We measure nitrogen pressure through a thin tube and need a piece that joins tube and sensor. One per machine, 100 a year.

The sensor has an M10 × 1 stud, 9 mm long. It passes down through a 1.9 mm bracket plate with a 10.5 mm hole, and your piece hangs under that plate. The seal is a bought flat ring, 3 × 8 × 4 mm, to be squeezed by about 15 % under the stud's end.

At the far end, in line, comes a finger-tight tube nut: M6, 6 mm of thread, with a ferrule 4.8 mm across that reaches 3.5 mm further and seals on a flat floor. The nut's head starts 1 mm behind the thread.

Pressure is 4 bar. The gas can bring back traces of hydrochloric acid. A ring nut beside you leaves 17 mm from your axis, and fingers must reach the tube nut.

Acid traces rule out plain brass or aluminium, and 4 bar is a small load, so a turned plastic piece will do. Glass-filled PPS resists the acid and holds a thread better than softer plastics.

Both seals work on the floors of the threaded holes, so the depths matter most. The stud enters 9 − 1.9 = 7.1 mm. With the upper floor at 10.5 mm, 3.4 mm is left for the 4 mm ring: a squeeze of 15 %. The lower floor is at 6 + 3.5 = 9.5 mm, where the tube nut's ferrule lands while the nut's head is still 1 mm off the piece, so the nut presses on the seal and not on the end face. In both holes the thread stops 2 mm short of the floor to give the tap its run-out.

A length of 29 mm leaves 9 mm of solid material between the floors, crossed by a 2 mm bore. The 17 mm diameter gives 3.5 mm of wall round the M10 thread and stays 8.5 mm clear of the ring nut. Tightening the sensor clamps the piece to the plate, so it needs no screws.

The part in build123d (millimetres):

```python
"""Sensor adapter."""

from build123d import *

PITCH = {2.5: 0.45, 3: 0.5, 4: 0.7, 5: 0.8, 6: 1, 8: 1.25}
ADAPTER_D = 17
ADAPTER_L = 29
ADAPTER_TAPS = (8.5, 7.5)
Z = Vector(0, 0, 1)
DOWN = (Align.CENTER, Align.CENTER, Align.MAX)
CUT = Mode.SUBTRACT


def on(at, way=Z):
    """The place at a point whose z axis looks that way."""
    return Location(Plane(at, z_dir=way))


def drill(points, way, d, depth):
    """Holes into the face that looks that way."""
    with Locations(*[on(p, way) for p in points]):
        Cylinder(d / 2, depth, align=DOWN, mode=CUT)


def tap(points, way, d, depth, pitch=None):
    """Blind threads, with the tap drill's run-out under them."""
    pitch = pitch or PITCH[d]
    drill(points, way, d, depth)
    drill(points, way, round(d - pitch, 1), depth + 2 * pitch)


def section(points):
    """Half the section of a round piece, as (radius, z); a third number is the radius of the arc that arrives there."""
    with BuildSketch(Plane.XZ) as half:
        with BuildLine():
            for a, b in zip(points, points[1:] + points[:1]):
                RadiusArc(a[:2], b[:2], -b[2]) if len(b) > 2 else Line(a[:2], b[:2])
        make_face()
    return half.sketch


SENSOR_ADAPTER = [(0, -ADAPTER_L), (ADAPTER_D / 2 - 1, -ADAPTER_L), (ADAPTER_D / 2, 1 - ADAPTER_L), (ADAPTER_D / 2, 0), (0, 0)]

with BuildPart() as part:
    revolve(section(SENSOR_ADAPTER), Axis.Z)
    tap([(0, 0, 0)], Z, 10, ADAPTER_TAPS[0], pitch=1)  # M10 x 1 for the pressure sensor
    tap([(0, 0, -ADAPTER_L)], -Z, 6, ADAPTER_TAPS[1])  # M6 for the tube nut
    drill([(0, 0, 0)], Z, 2, ADAPTER_L)

result = part.part
```
